The paint knob of a spray gun screws into the back of the body by an M10 x 1 thread and must keep its setting against vibration and knocks. Design the part that locks it: it must fit between the body's flat 14 mm rear boss and the knob's 14 mm head, which stands 12 mm from the boss at full paint flow and 8.9 mm at none. Painters loosen and tighten it with bare, often wet fingers, it is soaked in thinner, and the yearly need is 50,000.

Jamming a second thread against the body locks the knob at any setting, without steps. The ring is 6.5 mm long, which gives the fingers a band to hold and 6.5 pitches of thread. Even with the knob fully in, 2.4 mm stays free between ring and head, so it can always be backed off.

Its outside is 14 mm, the same as boss and head, so nothing stands out to catch a sleeve. Chamfers of 0.8 mm at both ends leave a band 4.9 mm long between them. Wet fingers would slip on a smooth band, so a diamond knurl of 1.2 mm pitch is rolled along all of it before plating, on a blank turned small enough that the knurl finishes at 14 mm. The M10 x 1 thread goes right through.

Free-cutting brass turns quickly from bar, and chrome plating keeps thinner and wet paint from staining it.

CAD program (FreeCAD, mm):

```python
"""Lock ring."""

import FreeCAD as App
import Part
from FreeCAD import Vector

M10 = 10
FLUID_D = 14
LOCK_H = 6.5
KNURL_DEPTH = 0.35
KNURL_GROOVES = 32  # each way, which sets them 1.2 mm apart

X = Vector(1, 0, 0)
Z = Vector(0, 0, 1)
ORIGIN = Vector(0, 0, 0)

ring = Part.makeCylinder(FLUID_D / 2, LOCK_H)
rims = [e for e in ring.Edges if isinstance(e.Curve, Part.Circle)]
ring = ring.makeChamfer(0.8, rims)
ring = ring.cut(Part.makeCylinder(M10 / 2, LOCK_H))

# Diamond knurl on the band between the chamfers, with its crests at FLUID_D
side = KNURL_DEPTH * 2**0.5
for lean in (30, -30):
    groove = Part.makeBox(side, side, LOCK_H, Vector(-side / 2, -side / 2, -LOCK_H / 2))
    groove = groove.rotated(ORIGIN, Z, 45).rotated(ORIGIN, X, lean)
    groove = groove.translated(Vector(FLUID_D / 2, 0, LOCK_H / 2))
    grooves = [
        groove.rotated(ORIGIN, Z, i * 360 / KNURL_GROOVES) for i in range(KNURL_GROOVES)
    ]
    ring = ring.cut(grooves).removeSplitter()

result = ring
Part.show(result)
```
